A milling machine's feed gearbox changes ratio by sliding a cluster of three gears along a shaft, and this is the middle one. It drives a 34-tooth wheel, module 2, 20° pressure angle and 12 mm wide, on a shaft 84 mm away, and slides into mesh at standstill. The cluster's hub is 30 mm in diameter, with a key 5 mm wide that stands 2 mm proud. The gears follow each other every 14 mm and are held end to end by a circlip, which doesn't clamp them; the next one has a root diameter of only 41 mm. Torque reaches 37 N m, in pumped oil. 300 are needed each year.

The centre distance fixes 50 teeth with the 34-tooth mate: 2 x (50 + 34) / 2 = 84 mm. I make the rim 12 mm wide, like the wheel. The tooth force is 37 / 0.05 = 740 N, about 75 MPa at the root, so sliding into mesh sets the material rather than bending. I use 20MnCr5, hobbed and case-hardened, with both ends of the teeth chamfered.

The gears repeat every 14 mm, so 2 mm must be filled. A 38 mm collar on one side does that and saves a loose spacer. It stays below the next gear's 41 mm root, clear of anything that meshes there.

The bore is 30 mm, with a keyway 5 mm wide and 2.3 mm deep. The key's flank takes 37 / 0.015 = 2.5 kN over 14 x 2 mm, about 88 MPa.

The part in CadQuery (millimetres):

```python
"""Feed gear 50."""

from math import acos, cos, degrees, pi, radians, sin, tan
import cadquery as cq


def polar(r, angle):
    return cq.Vector(r * cos(radians(angle)), r * sin(radians(angle)), 0)


def half_tooth(module, teeth, r):
    """Half the angle that an involute tooth of 20 degrees takes at radius r, in degrees."""
    base = module * teeth / 2 * cos(radians(20))
    involute = lambda a: tan(a) - a
    return degrees((pi / 2 - BACKLASH) / teeth + involute(radians(20)) - involute(acos(min(1, base / r))))


def tooth_edges(module, teeth, mid):
    """One involute tooth with the hob's root fillets, and the floor of the gap after it."""
    pitch, gap = module * teeth / 2, 180 / teeth
    root, tip = pitch - 1.25 * module, pitch + module
    land = gap - degrees(0.1 * module / root)
    rise, fall = (
        [polar(r, mid + side * half_tooth(module, teeth, r)) for r in (root + (0.38 + 3 / teeth) * module, pitch, tip)]
        for side in (-1, 1)
    )
    return [
        cq.Edge.makeTangentArc(polar(root, mid - land), polar(1, mid - land + 90), rise[0]),
        cq.Edge.makeThreePointArc(*rise),
        cq.Edge.makeThreePointArc(rise[2], polar(tip, mid), fall[2]),
        cq.Edge.makeThreePointArc(*fall[::-1]),
        cq.Edge.makeTangentArc(polar(root, mid + land), polar(1, mid + land - 90), fall[0]),
        cq.Edge.makeThreePointArc(*(polar(root, mid + angle) for angle in (land, gap, 2 * gap - land))),
    ]


def toothed_rim(module, teeth, width):
    """Teeth from z = 0 to width, chamfered at both ends to slide into mesh."""
    over, under, lead = module * (teeth + 2.5), module * (teeth - 0.5), 0.6 * module
    section = cq.Wire.assembleEdges(
        [edge for k in range(teeth) for edge in tooth_edges(module, teeth, 360 * k / teeth)]
    )
    blank = (
        cq.Workplane("XZ")
        .polyline([
            (0, -lead),
            (under - over / 2, -lead),
            (over / 2, lead),
            (over / 2, width - lead),
            (under - over / 2, width + lead),
            (0, width + lead),
        ])
        .close()
        .revolve(360, (0, 0, 0), (0, 1, 0))
        .rotate((0, 0, 0), (0, 0, 1), 180 / teeth)  # the seam lies in a gap
    )
    return cq.Workplane("XY").add(section).toPending().extrude(width).intersect(blank)


BACKLASH = 0.05  # off each tooth, in modules
KEY_WIDTH, KEY_HEIGHT, KEY_SUNK = 5, 5, 3  # DIN 6885; thin hubs take the key of a smaller shaft
FEED_SEAT = 30  # of the gears on their sliding hubs
FEED_WIDTH = 12
FEED_PITCH = 14
module = 2
teeth = 50
width = FEED_WIDTH
pitch = FEED_PITCH
seat = FEED_SEAT

hub = cq.Workplane("XY", origin=(0, 0, width / 2)).circle((seat + 8) / 2).extrude(pitch - width / 2)
bore = cq.Workplane("XY").circle(seat / 2).extrude(pitch)
keyway = cq.Workplane("XY").box(
    seat / 2 + KEY_HEIGHT - KEY_SUNK + 0.3, KEY_WIDTH, pitch, centered=(False, True, False)
)

result = toothed_rim(module, teeth, width).union(hub).cut(bore).cut(keyway)
```
